The body of a stepping motor joins two end bells and holds the stator between them. The rotor turns with only 0.1 mm of air a side, so everything in this part must share one axis.

1. Its length sets the bells' shoulders 40.8 mm apart.
2. The rear bell enters by a spigot 80.98 mm across and 3 mm long; the front bell's is 79.98 mm across and 3 mm long.
3. The stator stack is 80.94 mm across and 24 mm long, and is bonded in. Its front face must come to rest 34.4 mm from the rear end.
4. Four #6-32 screws inside the body pull the bells together on its ends.
5. At the joints the rear bell is 85.7 mm across, and the front bell, which is drafted, 85.4 mm.
6. We need 10,000 a year.

Steel tube is close to the final shape and stiff under the screws, so the part is turned from S235 tube, with both bores cut in one setting. That puts the two spigots on one axis, to within their play of 0.02 mm. The stack has 0.06 mm of play for the bond and could sit 0.03 mm off, so its own bore is honed after bonding, true to both spigot bores within 0.01 mm.

The rear bore is 81 mm and serves both the stack and the rear spigot. It steps down to 80 mm at 34.4 mm from the rear end, and this half-millimetre shoulder stops the stack. An undercut 0.25 mm deep just behind the shoulder keeps the tool's corner radius away from the first sheet.

The wall is 2.35 mm round the stack, 2.85 mm in front of it and 2.1 mm at the undercut. Lead-ins of 0.5 mm guide the spigots and the stack, and the outer edges are chamfered 0.4 mm.

CAD program (FreeCAD, mm):

```python
"""Sleeve. z = 0 is the rear end. The stack goes in from there, up to the shoulder."""

import math

import FreeCAD as App
import Part
from FreeCAD import Vector

BODY_D = 85.7
FRONT_L = 9.6
SLEEVE_L = 40.8
SEAM = 0.4  # chamfer on the sleeve's ends
LEAD_IN = 0.5
SEAT_R = 0.2
STACK_BORE = 81  # in the sleeve
FRONT_BORE = 80  # in front of the stack's shoulder
UNDERCUT_L, UNDERCUT = 1.5, 0.25
STACK_MIDDLE = 28  # behind the mounting face
LAM_T, LAMS = 0.5, 48
STACK_L = LAMS * LAM_T
BODY_R = BODY_D / 2
JOINT_Z = -FRONT_L - SLEEVE_L  # sleeve against the rear bell; this and the next two count from the front bell's mounting face
MIDDLE_Z = -STACK_MIDDLE
STACK_FRONT_Z = MIDDLE_Z + STACK_L / 2
SHOULDER_Z = STACK_FRONT_Z - JOINT_Z  # in the sleeve

rear, front = STACK_BORE / 2, FRONT_BORE / 2

# Half section, from the undercut round to the shoulder
points = [(rear + UNDERCUT, SHOULDER_Z - SEAT_R),
          (rear + UNDERCUT, SHOULDER_Z - UNDERCUT_L / 2), (rear, SHOULDER_Z - UNDERCUT_L), (rear, LEAD_IN),
          (rear + LEAD_IN, 0), (BODY_R - SEAM, 0), (BODY_R, SEAM), (BODY_R, SLEEVE_L - SEAM), (BODY_R - SEAM, SLEEVE_L),
          (front + LEAD_IN, SLEEVE_L), (front, SLEEVE_L - LEAD_IN), (front, SHOULDER_Z),
          (rear + UNDERCUT - SEAT_R, SHOULDER_Z)]
points = [Vector(x, 0, z) for x, z in points]

# Corner radius between the shoulder and the undercut
seat_middle = Vector(rear + UNDERCUT - SEAT_R + SEAT_R * math.cos(math.pi / 4), 0,
                     SHOULDER_Z - SEAT_R + SEAT_R * math.sin(math.pi / 4))
seat = Part.Arc(points[-1], seat_middle, points[0]).toShape()

profile = Part.Face(Part.Wire(Part.makePolygon(points).Edges + [seat]))
sleeve = profile.revolve(Vector(0, 0, 0), Vector(0, 0, 1), 360)

result = Part.makeSolid(sleeve.Shells[0])
Part.show(result)
```
